We need the bed for a 50 mm stage, two per machine, crossed: 20 a year. Datum: underside, guide centre; x along travel, motor at −x.
- Rails: two, 120 × 5.5 × 6, centred at x 8, seats 16 up, roller rows at y ±33, eight M2 each, y ±29.5, 15 pitch.
- Screw axis 20 up, bearing block's foot 10: M3 at x −89, y ±18; 4 mm pins at y ±11.
- Motor bracket: against x −119; M4 at y ±26, pins at y ±6, all 5.5 up; M4 from above at (−110, 17).
- Below: M4 at x −27.5 and 59.5, y ±40; pins at (−8, 0) and (40, 0).
- M4 stop pins, y 15: x −54 and 20 on one axis, −65 and 9 on the other.
- Switch board: M2 at x −12 and 18, y −42, under the table, which is 96 wide with its underside 16 up.
- Dust cover, 140 long: at y −55, M3 at x ±20, 6 up.

It carries 4 kg; a stall pushes 780 N.

The rails decide the accuracy, so both seats and their shoulders are milled in one clamping from 6061 plate. Each rail lies 16 mm up against a shoulder at y ±27 that rises 4 mm beside it. Between the beds runs a 37 mm channel for screw and nut.

The floor is 10 mm thick, up to the bearing block's foot. That gives the motor bracket's M4 threads and pins an end face to sit in, and lets the mounting screws sink beside the rails. A stall puts 780 / 12.6 = 62 MPa of shear on one 4 mm pin, which is fine.

On the +y side the bed rises to 15 mm, 1 mm under the table. The −y side stays open at floor level for the switch board, and the floor runs out to y −55 so that the cover stands 7 mm clear of the moving table.

Stop-pin holes for both axes are in every base, so one piece serves both places.

CAD program (build123d, mm):

```python
"""Stage base."""

from collections import namedtuple
from functools import cache
from build123d import *

def both(half):
    """From -half to +half."""
    return (-half, half)


def grid(us, vs):
    return [(u, v) for u in us for v in vs]


def row(count, pitch):
    """Evenly spaced places, centred on zero."""
    return [(k - (count - 1) / 2) * pitch for k in range(count)]


Metric = namedtuple("Metric", "pitch clear head sink key")
METRIC = {2: Metric(0.4, 2.4, 3.8, 4.3, 1.5), 2.5: Metric(0.45, 2.9, 4.5, 5, 2), 3: Metric(0.5, 3.4, 5.5, 6, 2.5),
          4: Metric(0.7, 4.5, 7, 7.5, 3), 6: Metric(1, 6.6, 10, 11, 5), 8: Metric(1.25, 9, 13, 14, 6)}
Screws = namedtuple("Screws", "size length side seat joint points kind", defaults=["Screw"])
LEAD_IN, REAM_STOCK, REAM_ROOM = 0.4, 0.2, 0.8
DOWEL_D = 4
DOWEL_LENGTH = 8
LIMIT_BOARD = (36, 12, 1.6)
OVERTRAVEL = 3
BOARD_SCREWS = Screws(2, 5, "+z", LIMIT_BOARD[2], 0, grid(both(15), [0]), "Hex screw")  # a flat spanner reaches them under a table
AXIS_HEIGHT = 10  # of the screw above the floor of its base
BLOCK_LENGTH = 12
BLOCK_FOOT = -3
BRACKET_FACE, MOTOR_FACE = -36, -52
HANGER_LENGTH = 12
BUMPER_D = 6
BUMPER_THREAD = 4
BUMPER_Y = 15
BLOCK_SCREWS = Screws(3, 12, "+z", BLOCK_FOOT, -AXIS_HEIGHT, grid([-BLOCK_LENGTH / 2], both(18)))
BRACKET_SCREWS = Screws(4, 20, "-x", MOTOR_FACE + 4.5, BRACKET_FACE, grid(both(26), [-14.5]))
LUG_SCREW = Screws(4, 20, "+z", 3.5, -AXIS_HEIGHT, [(-27, 17)])
BLOCK_DOWELS, BRACKET_DOWELS = grid([-BLOCK_LENGTH / 2], both(11)), grid(both(6), [0])
Slide = namedtuple("Slide", "way half rail rail_at table block nut travel pose preload board", defaults=[0])
STAGE = Slide(33, 48, 120, 8, 60, -83, -26, (-22, 28), 0, (-50, 0, 50), 3)
X_STAGE = STAGE._replace(travel=(-33, 17))  # the lower stage, whose travel lies 11 nearer the motor
FLOOR = 10
SIDE_TOP = 15
RAIL_SEAT = 16
RIB_TOP = 20
CHANNEL = 37
RAIL_WIDTH = 6  # from the shoulder to the roller row; the rail itself ends RAIL_GAP short of it
RAIL_HEIGHT = 6
RAIL_GAP = 0.5
RAIL_PITCH = 15
RAIL_HOLES = -3.5
RAIL_SINK = 2.1
STAGE_BODY, COVER_AT, SIDE_COVER = 140, -55, (140, 18, 1.5)
STAGE_SCREWS = Screws(4, 12, "+z", 5.5, 0, grid((-27.5, 59.5), both(40)))
STAGE_DOWELS = grid((-8, 40), [0])
COVER_SCREWS = Screws(3, 6, "-y", COVER_AT - SIDE_COVER[2], COVER_AT, grid(both(20), [6]), "Button screw")
HERE = Location()
SIDES = {"+x": (1, 0, 0), "-x": (-1, 0, 0), "+y": (0, 1, 0), "-y": (0, -1, 0), "+z": (0, 0, 1), "-z": (0, 0, -1)}
HANGING = (Align.CENTER, Align.CENTER, Align.MAX)
CUT = Mode.SUBTRACT


def spots(side, level, points, at=HERE):
    """Places on the face that looks toward side; points are the other two coordinates in the order x, y, z."""
    axis = "xyz".index(side[1])
    across = (0, 1, 0) if axis == 0 else (1, 0, 0)
    return [at * Plane((*point[:axis], level, *point[axis:]), x_dir=across, z_dir=SIDES[side]).location for point in points]


def spot(side, level, point=(0, 0), at=HERE):
    return spots(side, level, [point], at)[0]


def outline(corners):
    """A polygon; a third number at a corner is its radius."""
    if sum(a[0] * b[1] - a[1] * b[0] for a, b in zip(corners, corners[1:] + corners[:1])) < 0:
        corners = corners[::-1]
    with BuildSketch() as sketch:
        Polygon(*[corner[:2] for corner in corners], align=None)
        for u, v, radius in [corner for corner in corners if len(corner) == 3 and corner[2]]:
            fillet(sketch.vertices().sort_by_distance((u, v, 0))[0], radius)
    return sketch.sketch


def prism(axis, span, corners, mode=Mode.ADD):
    """An outline extruded along an axis."""
    plane = {"x": Plane.YZ.offset(min(span)), "y": Plane.XZ.offset(-max(span)), "z": Plane.XY.offset(min(span))}[axis]
    extrude(plane * outline(corners), abs(span[1] - span[0]), dir=plane.z_dir, mode=mode)


def drill(places, d, depth):
    with Locations(places):
        Cylinder(d / 2, depth, align=HANGING, mode=CUT)


def seat(places, d, depth):
    """A fitted bore with a lead-in."""
    drill(places, d, depth)
    with Locations(places):
        Cone(d / 2, d / 2 + LEAD_IN, LEAD_IN, align=HANGING, mode=CUT)


def thread(places, size, depth):
    """A blind tapped hole, drilled three pitches deeper."""
    drill(places, size, depth)
    drill(places, size - METRIC[size].pitch, depth + 3 * METRIC[size].pitch)


def tap(screws, at=HERE, through=0):
    """The tapped holes of a set of screws: blind, or through a wall of that thickness."""
    places = spots(screws.side, screws.joint, screws.points, at)
    if through:
        drill(places, screws.size, through)
    else:
        thread(places, screws.size, screws.length - abs(screws.seat - screws.joint) + 2 * METRIC[screws.size].pitch)


def clear(screws, at=HERE, sink=0):
    """The clearance holes of a set of screws, counterbored by sink."""
    drill(spots(screws.side, screws.seat, screws.points, at), METRIC[screws.size].clear, abs(screws.seat - screws.joint))
    if sink:
        drill([place * Pos(0, 0, sink) for place in spots(screws.side, screws.seat, screws.points, at)], METRIC[screws.size].sink, sink)


def reamed(places, d, depth, beyond=REAM_ROOM):
    """A blind reamed seat, drilled a little deeper."""
    seat(places, d, depth)
    drill(places, d - REAM_STOCK, depth + beyond)


def dowel_holes(side, level, points, at=HERE, beyond=REAM_ROOM):
    reamed(spots(side, level, points, at), DOWEL_D, DOWEL_LENGTH / 2 + 0.2, beyond)


def drive_frame(slide):
    return Pos(slide.block, 0, FLOOR + AXIS_HEIGHT)


BLOCK_SEAT, BRACKET_SEAT = Pos(0, 0, -AXIS_HEIGHT), spot("-x", BRACKET_FACE, (0, BRACKET_SCREWS.points[0][1]))


def rail_screws(length):
    return Screws(2, 8, "+z", RAIL_HEIGHT - RAIL_SINK, 0, grid(row(round(length / RAIL_PITCH), RAIL_PITCH), [RAIL_HOLES]))


def fixed_rails(slide):
    return [Pos(slide.rail_at, way * slide.way, RAIL_SEAT) * Rot(0, 0, turn) for way, turn in ((1, 0), (-1, 180))]


def bumper_points(nut, travel):
    beyond = OVERTRAVEL + BUMPER_D / 2
    return [(nut + travel[0] - beyond, BUMPER_Y), (nut + HANGER_LENGTH + travel[1] + beyond, BUMPER_Y)]


def board_place(slide):
    return Pos(slide.board, LIMIT_BOARD[1] / 2 - slide.half, FLOOR)


def slide_base(slide, x, board=True):
    """The guide bed between the two ends x, on a floor that is already there, with its holes."""
    for way in both(1):
        inner, rail = CHANNEL / 2, slide.way - RAIL_WIDTH
        rib = RIB_TOP if rail - inner > 3 else RAIL_SEAT + 2
        section = [(inner, FLOOR), (inner, rib), (rail, rib), (rail, RAIL_SEAT), (slide.way - RAIL_GAP, RAIL_SEAT)]
        if way < 0 and board:
            section += [(slide.way - RAIL_GAP, FLOOR)]
        else:
            section += [(slide.way - RAIL_GAP, SIDE_TOP), (slide.half, SIDE_TOP), (slide.half, FLOOR)]
        prism("x", x, [(way * y, z) for y, z in section])
    for place in fixed_rails(slide):
        tap(rail_screws(slide.rail), place)
    block_holes(drive_frame(slide))
    bumper_holes(slide)
    if board:
        tap(BOARD_SCREWS, board_place(slide))


def block_holes(drive):
    tap(BLOCK_SCREWS, drive)
    dowel_holes("+z", 0, BLOCK_DOWELS, drive * BLOCK_SEAT)


def bumper_holes(slide):
    drill(spots("+z", FLOOR, bumper_points(slide.nut, slide.travel)), BUMPER_THREAD, FLOOR)


def bracket_holes(slide, lug=True):
    tap(BRACKET_SCREWS, drive_frame(slide))
    dowel_holes("+z", 0, BRACKET_DOWELS, drive_frame(slide) * BRACKET_SEAT)
    if lug:
        tap(LUG_SCREW, drive_frame(slide), through=FLOOR)


@cache
def make_stage_base():
    with BuildPart() as part:
        end = STAGE_BODY / 2
        prism("z", (0, FLOOR), [(STAGE.block + BRACKET_FACE, -STAGE.half), (-end, -STAGE.half, 4.5), (-end, COVER_AT), (end, COVER_AT),
                                (end, STAGE.half), (STAGE.block + BRACKET_FACE, STAGE.half)])
        slide_base(STAGE, both(end))
        bumper_holes(X_STAGE)
        bracket_holes(STAGE)
        clear(STAGE_SCREWS, sink=FLOOR)
        dowel_holes("-z", 0, STAGE_DOWELS)
        tap(COVER_SCREWS)
    return part.part


result = make_stage_base()
```
